The stem is the upright of a stunt scooter's handlebar, from the fork to the crossbar. Heights are from its foot.

- Foot: slides over a slit sleeve, 28.5 mm outside and 70 mm long. A clamp with a 32.3 mm bore squeezes it from 0 to 70 mm, and the stem must pass that squeeze on to the sleeve. The handlebars in stock fix the foot at 32 mm outside and 28.6 mm inside.
- Top: carries a 22.2 mm crossbar, centred at 522 mm and bent upwards both ways at a radius of 110 mm. The gap at this joint should stay under 0.5 mm.
- Sides: two corner pieces, 22.4 mm wide inside, brace stem and crossbar from 462 mm up. Each closes off a hollow, which must be able to breathe during hot joining.

A rider may pull the crossbar with 500 N, fore or aft, by its grips, which are centred at 549 mm. Outdoor use, 20,000 a year.

The pull bends the tube most at the clamp's top edge: 500 N × 479 mm over 1,164 mm³ gives 206 MPa. S355 steel, at 355 MPa, takes that with the wall the foot sizes leave, 1.7 mm. The stem is drawn tube, cut, squeezed, milled and later powder coated.

- **Slit:** 3 mm wide and 58 mm long, so the foot can close on the sleeve. It ends in a 6 mm hole that spreads the stress. The hole stops at 61 mm, under the clamp; it is still the place to watch in a fatigue test.
- **Top:** squeezed to about 23 mm fore and aft, close to the crossbar's width, so the corner pieces run on smoothly.
- **Cope:** cut 24 mm across and slightly shallow, because the crossbar curves up towards the tube's walls. The gap stays within about 0.35 mm.
- **Vents:** a 4 mm hole in each side at 497 mm, one into each hollow.

The part in FreeCAD (millimetres):

```python
"""Stem."""

import FreeCAD as App
import Part
from FreeCAD import Vector
from math import pi

HEAD_L = 85
HEAD_AT = 70
CUP_D = 46
CARTRIDGE_H = 6.5
CARTRIDGE_LIFT = 1.8
PROUD = 0.7
STACK = CARTRIDGE_LIFT + CARTRIDGE_H + PROUD
DUST_CAP_H = 5
SLIT = 3
DUST_CAP_AT = HEAD_AT + HEAD_L + STACK
CLAMP_AT = DUST_CAP_AT + DUST_CAP_H
STEM_D, STEM_WALL = 32, 1.7
STEM_SLIT_L, STEM_RELIEF_D = 58, 6
BAR_AT = 691
COPE_AT, COPE_EAR = BAR_AT - CLAMP_AT, 4
COPE_D, COPE_LIFT = 24, 1.9  # wider and shallower than the tube, to lie along the crossbar's bend within 0.35
SQUEEZE_AT, SQUEEZE_L = COPE_AT - 16, 1.2 * STEM_D  # the stem's top is squeezed to the crossbar's width
VENT_AT, VENT_D = COPE_AT - 25, 4  # vents the hollows under the gussets for welding


def slit(length):
    return Part.makeBox(CUP_D, SLIT, length, Vector(0, -SLIT / 2, 0))


top = COPE_AT - COPE_EAR
shut = (top - SQUEEZE_AT) / SQUEEZE_L
oval_w, oval_t = STEM_D + shut * (pi / 2 - 1) * (STEM_D - STEM_WALL), STEM_D - shut * (STEM_D - 2 * STEM_WALL)


def round_part(walls):
    return Part.makeCylinder((STEM_D - walls) / 2, SQUEEZE_AT)


def oval(width, thickness, z):
    r = thickness / 2
    y = width / 2 - r
    a, b, c, d = Vector(r, -y, z), Vector(r, y, z), Vector(-r, y, z), Vector(-r, -y, z)
    return Part.Wire([
        Part.LineSegment(a, b).toShape(),
        Part.Arc(b, Vector(0, width / 2, z), c).toShape(),
        Part.LineSegment(c, d).toShape(),
        Part.Arc(d, Vector(0, -width / 2, z), a).toShape(),
    ])


def squeezed_part(walls):
    bottom_oval = oval(STEM_D - walls + 0.2, STEM_D - walls - 0.2, SQUEEZE_AT)
    top_oval = oval(oval_w - walls, oval_t - walls, top)
    return Part.makeLoft([bottom_oval, top_oval], True, True)


cope = Part.makeCylinder(COPE_D / 2, 2 * STEM_D, Vector(0, -STEM_D, COPE_AT + COPE_LIFT), Vector(0, 1, 0))
relief = Part.makeCylinder(STEM_RELIEF_D / 2, STEM_D, Vector(0, 0, STEM_SLIT_L), Vector(1, 0, 0))
vent = Part.makeCylinder(VENT_D / 2, 2 * STEM_D, Vector(0, -STEM_D, VENT_AT), Vector(0, 1, 0))

stem = (
    round_part(0)
    .fuse(squeezed_part(0))
    .cut(round_part(2 * STEM_WALL))
    .cut(squeezed_part(2 * STEM_WALL))
    .cut(cope)
    .cut(slit(STEM_SLIT_L))
    .cut(relief)
    .cut(vent)
    .removeSplitter()
)

result = stem
Part.show(result)
```
